- The control horn of a drone's aileron passes right through the surface. This piece ties the horn's upper end to the thin top skin.
- Datum: the aileron's hinge axis; distances run aft.
- Horn: a blade 2 mm thick, from 6 to 16 aft. It comes up square to the chord and ends level with this piece's top. Inside the aileron it is glued in a printed block that joins both skins, from about 3 to 18 aft and 4.4 mm wide at its narrowest.
- Skin: 0.5 mm plastic, flat from about 1.2 aft, falling at 12° towards a trailing edge 45 aft. This piece is glued on it.
- Fixed wing's edge: 3.5 ahead of the axis. The aileron swings ±21°.
- Load: up to 0.38 N m, rocking the horn fore and aft.
- In the airstream.
- 200 a year.

The horn wants to rock. The block inside the aileron holds its 10 mm blade, but leaves only 1.1 mm beside it at the narrowest, and beyond the block the skin is 0.5 mm. A plate glued round the blade spreads the load over 15 × 20 mm. It reaches from about 4 to 24 mm aft, beyond both ends of the blade and clear of the wing's edge when the aileron swings.

It is 1.2 mm thick, low in the airstream, with 3 mm corners so that no sharp point starts to peel.

The slot is 2.2 mm wide, a glue gap each side of the blade. It is 11 mm long for a 10 mm blade because the blade enters at 12°: 10 / cos 12° plus 1.2 × tan 12° is 10.5.

PETG printed flat is stiff enough and bonds over its whole underside. No tool is worth making for so few.

The part in build123d (millimetres):

```python
"""Horn plate. The origin is the middle of its underside, about 14 aft of the hinge axis; y points forward along the skin, z out of it."""

from types import SimpleNamespace
from build123d import *

GLUE = 0.1  # bond line a side
HORN = SimpleNamespace(t=2, arm=21, eye=6.4, hole=2.05, tang=(6, 16), foot=(3, 21))
HORN_PLATE = SimpleNamespace(width=15, length=20, t=1.2, aft=14)
SUB = Mode.SUBTRACT

with BuildPart() as part:
    with BuildSketch():
        RectangleRounded(HORN_PLATE.width, HORN_PLATE.length, 3)
        with Locations((0, HORN_PLATE.aft - sum(HORN.tang) / 2 - 0.1)):
            Rectangle(HORN.t + 2 * GLUE, HORN.tang[1] - HORN.tang[0] + 1, mode=SUB)
    extrude(amount=HORN_PLATE.t)

result = part.part
```
